Under the middle of a quadcopter, this piece clamps the roots of four arms against a plate above them and carries a slung load. From the aircraft's centre, x fore and aft and y across, the arms are 27 mm wide and run out at 45 degrees from x = ±4 mm; M4 bolts pass through them at (±50.7, ±46.7), and M3 screws come up at (±39, ±22.5) and (±15.25, ±15.25). A rotor's lift makes an arm's root press down with up to 800 N beside its inner screw, while the load pulls 120 N in a sharp climb, shared by two 20 mm straps, one fore and one aft between the arms. Every gram counts, and 1,000 are needed a year.

The plate has to follow the arms and little else, so it is an X, about 135 x 127 mm, with ears as wide as the arms. It is milled from 3 mm 7075-T6 and anodised. The root's push lands beside a screw, which carries it straight to the plate above.

Each strap gets a slot of 5 x 24 mm at x = ±39, where the arms have spread far enough to leave it free. The land outside the slot is 6.5 mm wide. With 60 N spread over 24 mm it sees 180 N mm, and with square edges 180 / (6.5 × 3² / 6) = 18 MPa. But a strap that shakes on square edges under load can chafe through and drop it, so the land's long edges, along the slot and along the plate's end, are rounded to 1 mm above and below, which raises the stress to only about 20 MPa. The rounding runs on round the whole slot and outline, so it ends in no step; along the ears it takes 1 mm from each edge of the arms' seats.

Three pockets from below leave a 1 mm skin where no screw or strap bears. Their 3 mm corners suit a 5 mm cutter.

The part in CadQuery (millimetres):

```python
"""Bottom plate."""

import math
import cadquery as cq

M3_CLEAR = 3.2
M4_CLEAR = 4.2
PLATE_T = 3
SKIN = 1
PLATE_POCKET_CORNER = 3
ARM_ANGLE, ARM_OFFSET = 45, 4  # each arm's centre line meets the x axis this far from the middle
ARM_W = 27
ARM_BOLT_AT = 66
EAR_END = 79
STACK = 30.5  # board stack, 30.5 mm square M3
MID_POST = (39, 22.5)
PAYLOAD_SLOTS = [(x, 0, 5, 24) for x in (-39, 39)]  # in the bottom plate, for the 20 mm straps of a slung load
STRAP_EDGE = 1  # radius of the edges that the straps bend over
BOTTOM_POCKETS = [(-34, -20.5, 17), (-10, 10, 28), (20.5, 34, 17)]
BOTTOM_WEB, BOTTOM_END = 33, 48
ROTORS = [("front left", -1, -1, -1, 82.5), ("front right", -1, 1, 1, 73.5), ("rear right", 1, 1, -1, 82), ("rear left", 1, -1, 1, 65)]


def outline(corners):
    """A sketch through corners (x, y, radius)."""
    points = [c[:2] for c in corners]
    sketch = cq.Sketch().polygon(points + points[:1])
    for x, y, radius in corners:
        if radius:
            sketch = sketch.reset().vertices(cq.selectors.NearestToPointSelector((x, y, 0))).fillet(radius)
    return sketch.reset()


def both_sides(half):
    """A half outline on the +y side, completed by its mirror image."""
    return half + [(x, -y, r) for x, y, r in reversed(half)]


def four(x, y):
    return [(sx * x, sy * y) for _, sx, sy, _, _ in ROTORS]


def on_arm(along, across=0.0):
    """Plan position of a point of the rear right arm."""
    c, s = math.cos(math.radians(ARM_ANGLE)), math.sin(math.radians(ARM_ANGLE))
    return ARM_OFFSET + along * c - across * s, along * s + across * c


def arm_edge(across, y):
    """Where a line along the rear right arm reaches y."""
    return on_arm((y - on_arm(0, across)[1]) / math.sin(math.radians(ARM_ANGLE)), across)


def bays(rows, corner=PLATE_POCKET_CORNER):
    """Pockets along x, as (sketch, thickness of the floor)."""
    return [(outline(both_sides([(x0, half, corner), (x1, half, corner)])), SKIN) for x0, x1, half in rows]


def flat_piece(sketch, thickness, holes, slots=(), pockets=()):
    """A routed plate: holes are {diameter: places}, slots (x, y, size in x, size in y), pockets in the underside (sketch, floor)."""
    plate = cq.Workplane("XY").placeSketch(sketch).extrude(thickness)
    for diameter, places in holes.items():
        plate = plate.cut(cq.Workplane("XY").pushPoints(places).circle(diameter / 2).extrude(thickness))
    for x, y, length, width in slots:
        plate = plate.cut(
            cq.Workplane("XY")
            .pushPoints([(x, y)])
            .slot2D(max(length, width), min(length, width), 90 * (width > length))
            .extrude(thickness)
        )
    for pocket, floor in pockets:
        plate = plate.cut(cq.Workplane("XY").placeSketch(pocket).extrude(thickness - floor))
    return plate


STACK_HOLES = four(STACK / 2, STACK / 2)
ARM_BOLTS = four(*on_arm(ARM_BOLT_AT))
MID_POSTS = four(*MID_POST)


def ear(width, web):
    """The clamping ear under the rear right arm, from the side web to its rear corner."""
    return [(*arm_edge(width / 2, web), 12), (*on_arm(EAR_END, width / 2), 5), (*on_arm(EAR_END, -width / 2), 5)]


def ahead(corners):
    """The same corners on the front arm."""
    return [(-x, y, r) for x, y, r in reversed(corners)]


crotch = arm_edge(-ARM_W / 2, BOTTOM_END - arm_edge(-ARM_W / 2, 0)[0])
rear = ear(ARM_W, BOTTOM_WEB) + [(*crotch, 12)]
rear[0] = (*on_arm(62, ARM_W / 2), 40)
rear = [(8, BOTTOM_WEB, 15)] + rear

blank = flat_piece(outline(both_sides(ahead(rear) + rear)), PLATE_T, {M3_CLEAR: MID_POSTS + STACK_HOLES, M4_CLEAR: ARM_BOLTS}, PAYLOAD_SLOTS, bays(BOTTOM_POCKETS))

# The lands' long edges; the fillet follows their smooth joins round both slots and the whole outline
result = (
    blank.edges("|Y")
    .filter(lambda edge: abs(edge.Center().x) > PAYLOAD_SLOTS[1][0])
    .fillet(STRAP_EDGE)
)
```
